The moving half of a drone's arm hinge. Datum: the pivot axis, x outward along the arm.

- Arm: carbon tube, 20 mm (up to 20.05), its axis 3 mm above the pivot. It must come out with a hex key.
- Fork: cheeks 17 mm apart, 5 thick. Their end faces lie 5 mm from the pivot, above it with the arm raised and below it when folded 86° down. These are the stops.
- Pivot: two bushes, 6 mm outside, 3 mm long in this part, with 0.5 mm flanges against the cheeks.
- Latch: a 4.9 mm bar across the fork, 12 mm inboard and 7 above the pivot, sliding 10.5 mm inboard on a level path. The raised arm points 3° up. The bar must hold the arm up and snap in by itself.
- A 2.5 mm safety pin passes 9 mm above the pivot.
- Motor leads pass through from the tube.

Thrust is 30 N up, 325 mm out. Landing puts 225 N on the bar. 3,000 a year.

Thrust makes 9.75 N m, so the stop decides the shape. A flange 26 mm across and 3 thick, 5 mm from the pivot, meets the cheeks in both end positions. At about 8 mm lever it takes 1,220 N. I mill the part from 6061 in one piece, so flange, bush seats and latch ledge keep their places.

The tongue is 16 mm wide, which leaves 0.5 mm a side for the bush flanges. A 10 mm gap splits it into two 3 mm hooks and lets the leads through. Each hook's ledge lies under the bar and slopes 6° to its path, too little for load to push the bar out. A ramp below moves the bar aside as the arm rises.

The tube sits 29.5 mm deep in a 20.1 mm bore with a 1.45 mm wall. A 1 mm slit underneath and two M2.5 screws in an ear pinch it, so a broken tube comes out with one key.

CAD program (build123d, mm):

```python
"""Arm sleeve."""

from math import cos, radians, sqrt, tan
from build123d import *

M25, M3 = 2.5, 3.0
CLEAR = {M25: 2.7, M3: 3.2}
FORK_GAP = 17.0
PIVOT_X = 30.0
PIVOT_Z = 11.0
DIHEDRAL = 3.0
STOP = 5.0  # pivot to both stop faces, and to the sleeve's flange
SAFETY_Z, SAFETY_D = 20.0, 2.5
BAR_X, BAR_Z, BAR_D = 18.0, 18.0, 5.0
SLIDE = 0.1  # running clearance against a milled face, taken off the bar
WEDGE = 6.0  # degrees, ledge against the bar's path: a bar that stops 0.5 further outboard takes up 0.05 of play
BUSH_D = 6.0
BUSH_FLANGE_T = 0.5
ARM_D, AXIS_Z = 20.0, 3.0
ARM_BORE = ARM_D + 0.1  # stock tube may be 0.05 over size, and the socket's floor end can't spring open
BARREL_D, BARREL_END, SOCKET_FLOOR, MOUTH = 23.0, 37.0, 7.5, 0.5
FLANGE_D, FLANGE_T = 26.0, 3.0
TONGUE_W = FORK_GAP - 2 * BUSH_FLANGE_T
TONGUE_BACK, HOOK_TIP, HOOK_NOSE, RAMP_END, THROAT_R = -5.5, -16.0, 2.0, -6.0, 2.6
LEAD_WAY_W, LEAD_WAY_H, LEAD_WAY_R = 10.0, 16.0, 3.5
EAR_L, EAR_W, EAR_DROP, EAR_R = 11.5, 8.0, 17.5, 1.6
PINCH_DROP, PINCH_PITCH = 14.5, 5.5
PINCH_X = [BARREL_END - (EAR_L + s * PINCH_PITCH) / 2 for s in (1, -1)]
SLIT_W, SLIT_SAW_D, SLIT_END, SLIT_DEPTH = 1.0, 40.0, 22.0, 9.0
UP = (Align.CENTER, Align.CENTER, Align.MIN)
DOWN = (Align.CENTER, Align.CENTER, Align.MAX)


def near(shapes, *points):
    """For each point, the vertex or edge that lies nearest to it."""
    return [shapes.sort_by_distance(Vector(*p))[0] for p in points]


def on_ledge(x):
    """A point of the ledge, which touches the shut latch bar from below."""
    bar, slope = Vector(BAR_X - PIVOT_X, BAR_Z - PIVOT_Z).rotate(Axis.Z, -DIHEDRAL), radians(WEDGE - DIHEDRAL)
    return x, bar.Y - (BAR_D - SLIDE) / 2 / cos(slope) + (x - bar.X) * tan(slope)


def tongue_side():
    """The tongue's side outline: a ledge that hooks under the latch bar, and a ramp that pushes the bar aside."""
    top, bottom = AXIS_Z + BARREL_D / 2, AXIS_Z - BARREL_D / 2
    throat, tip = on_ledge(TONGUE_BACK), on_ledge(HOOK_TIP)
    chin = (HOOK_TIP, tip[1] - HOOK_NOSE)
    with BuildSketch() as side:
        Polygon((STOP, bottom), (STOP, top), (TONGUE_BACK, top), throat, tip, chin, (RAMP_END, bottom), align=None)
        fillet(near(side.vertices(), throat), THROAT_R)
        fillet(near(side.vertices(), tip, chin), HOOK_NOSE / 2)
    return side.sketch


def eared_section():
    """The barrel with its pinch ear, seen along the arm."""
    with BuildSketch() as section:
        with Locations((0, AXIS_Z)):
            Circle(BARREL_D / 2)
            Rectangle(EAR_W, EAR_DROP, align=(Align.CENTER, Align.MAX))
        root = AXIS_Z - sqrt(BARREL_D**2 - EAR_W**2) / 2
        fillet(near(section.vertices(), (EAR_W / 2, root), (-EAR_W / 2, root)), EAR_R)
    return section.sketch


def lead_way():
    """The opening that the motor leads take through the socket's floor, seen along the arm."""
    with BuildSketch() as section:
        with Locations((0, AXIS_Z)):
            RectangleRounded(LEAD_WAY_W, LEAD_WAY_H, LEAD_WAY_R)
    return section.sketch


SAFETY_AT = Vector(0, SAFETY_Z - PIVOT_Z).rotate(Axis.Z, -DIHEDRAL)

axis = Plane.YZ * Pos(0, AXIS_Z)
with BuildPart() as sleeve:
    extrude(Plane.XZ * tongue_side(), TONGUE_W / 2, both=True)
    with Locations(axis):
        Cylinder(BARREL_D / 2, 2 * BARREL_END, mode=Mode.INTERSECT)
        with Locations((0, 0, STOP)):
            Cylinder(FLANGE_D / 2, FLANGE_T, align=UP)
            Cylinder(BARREL_D / 2, BARREL_END - STOP, align=UP)
    extrude(Plane.YZ.offset(BARREL_END - EAR_L) * eared_section(), EAR_L)
    with Locations(axis * Pos(0, 0, BARREL_END)):  # socket for a 20 mm tube
        CounterSinkHole(ARM_BORE / 2, ARM_BORE / 2 + MOUTH, BARREL_END - SOCKET_FLOOR, 90)
    with Locations((STOP, 0, AXIS_Z)):  # the gap between the two hooks
        Box(STOP - HOOK_TIP, LEAD_WAY_W, FLANGE_D, align=(Align.MAX, Align.CENTER, Align.CENTER), mode=Mode.SUBTRACT)
    extrude(Plane.YZ * lead_way(), SOCKET_FLOOR, mode=Mode.SUBTRACT)
    with BuildSketch(Plane.XZ):  # the slit, with the saw's run-out
        with Locations(((SLIT_END + BARREL_END) / 2, AXIS_Z - SLIT_DEPTH - SLIT_SAW_D / 2)):
            SlotCenterToCenter(BARREL_END - SLIT_END, SLIT_SAW_D)
    extrude(amount=SLIT_W / 2, both=True, mode=Mode.SUBTRACT)
    with Locations(Plane.XZ):
        Hole(BUSH_D / 2)
        with Locations(SAFETY_AT):
            Hole(SAFETY_D / 2)
        with Locations(*[(x, AXIS_Z - PINCH_DROP) for x in PINCH_X]):
            Hole(M25 / 2)
            Cylinder(CLEAR[M25] / 2, EAR_W, align=DOWN, mode=Mode.SUBTRACT)

result = sleeve.part
```
